- Holds a wheelchair's caster mounting on the frame's arm, so that it can be taken off with hand tools.
- Datum: the sleeve's axis, level and across the chair, and its outer face.
- The mounting has a round spigot, 25.95 mm in diameter, that enters 28 mm from the outer face.
- The frame's aluminium arm is coped to a 32 mm round and welded on. It comes in 27° off square to the sleeve's axis, so on the round it covers 12 to 39 mm from the outer face, on one side; the opposite side is free.
- Load: the caster's axle is 122 mm below the sleeve's axis. A kerb strikes it with 500 N, which twists the spigot by 61 N m. No play may be felt.
- Rain and dirt.
- 200 a year.

Two demands pull apart: no play, and a hold that a kerb can't twist. I give each its own means.

The sleeve is 32 mm outside to suit the arm, bored 26 mm and 42 mm long. A 3.2 mm slit runs its whole length, and an M5 screw in a lug closes it on the spigot, which takes out the play. The lug goes on the side away from the arm. It meets the round in 6 mm fillets.

Friction alone might slip, so two 6 mm cross pins, 7 and 21 mm from the outer face, take the twist. They bear at four places on a 13 mm radius: 61 / (4 × 0.013) = 1,170 N each, or 65 MPa on the 3 mm wall. They run square to the slit, so they miss it.

It is milled from 6061-T6, which welds to the arm.

That weld sets the sleeve's length. 34 mm would be enough to hold the spigot, but the arm reaches 39 mm from the outer face, so its inner side would hang up to 5 mm past the sleeve with nothing to be welded to. At 42 mm the sleeve carries the arm's whole end and leaves 3 mm for the bead.

The part in FreeCAD (millimetres):

```python
"""Caster sleeve. Slit toward X: a screw in its lug pinches it onto the mounting's spigot, and two cross pins take a kerb's blow. z = 0 on the outer face, Z inward."""

import FreeCAD as App
import Part
from FreeCAD import Vector

FRAME_D = 32
CASTER_SLEEVE = (172, 214, 26)  # the arm reaches 39 from the outer face, and its weld needs 3 more
SLIT_W = 3.2
PINCH_LUG = (26, 18, 14)
PINCH_AT = (20.5, 17)
CROSS_PIN_D = 6
LEAD_IN = 0.5
CLEAR = {3: 3.4, 4: 4.5, 5: 5.5, 6: 6.6, 8: 9}
Y = Vector(0, 1, 0)
Z = Vector(0, 0, 1)


def bore(shape, at, along, d, depth):
    return shape.cut(Part.makeCylinder(d / 2, depth, Vector(*at), along))


def seat(shape, at, along, d, depth):
    """A bore with a lead-in."""
    shape = bore(shape, at, along, d, depth)
    return shape.cut(Part.makeCone(d / 2 + LEAD_IN, d / 2, LEAD_IN, Vector(*at), along))


SLEEVE_L = CASTER_SLEEVE[1] - CASTER_SLEEVE[0]
SLEEVE_PINS = (7, 21)

(reach, w, length), (x, z) = PINCH_LUG, PINCH_AT
lug = Part.makeBox(reach, w, length, Vector(0, -w / 2, z - length / 2))
lug = lug.makeFillet(2, [e for e in lug.Edges
                         if e.CenterOfMass.x > reach - 0.01 and abs(e.CenterOfMass.y) > w / 2 - 0.01])

sleeve = Part.makeCylinder(FRAME_D / 2, SLEEVE_L).fuse(lug).removeSplitter()
# the upright corners where the lug meets the tube
sleeve = sleeve.makeFillet(6, [e for e in sleeve.Edges
                               if isinstance(e.Curve, (Part.Line, Part.LineSegment))
                               and e.CenterOfMass.x < FRAME_D / 2 and abs(e.CenterOfMass.y) > 1])
sleeve = seat(sleeve, (0, 0, 0), Z, CASTER_SLEEVE[2], SLEEVE_L)
sleeve = sleeve.cut(Part.makeBox(FRAME_D, SLIT_W, SLEEVE_L, Vector(0, -SLIT_W / 2, 0)))
sleeve = bore(sleeve, (x, 0, z), Y, CLEAR[5], w)
sleeve = bore(sleeve, (x, 0, z), -Y, 5, w)  # M5
for at_z in SLEEVE_PINS:
    sleeve = bore(sleeve, (0, -FRAME_D, at_z), Y, CROSS_PIN_D, 2 * FRAME_D)

result = sleeve.removeSplitter()
Part.show(result)
```
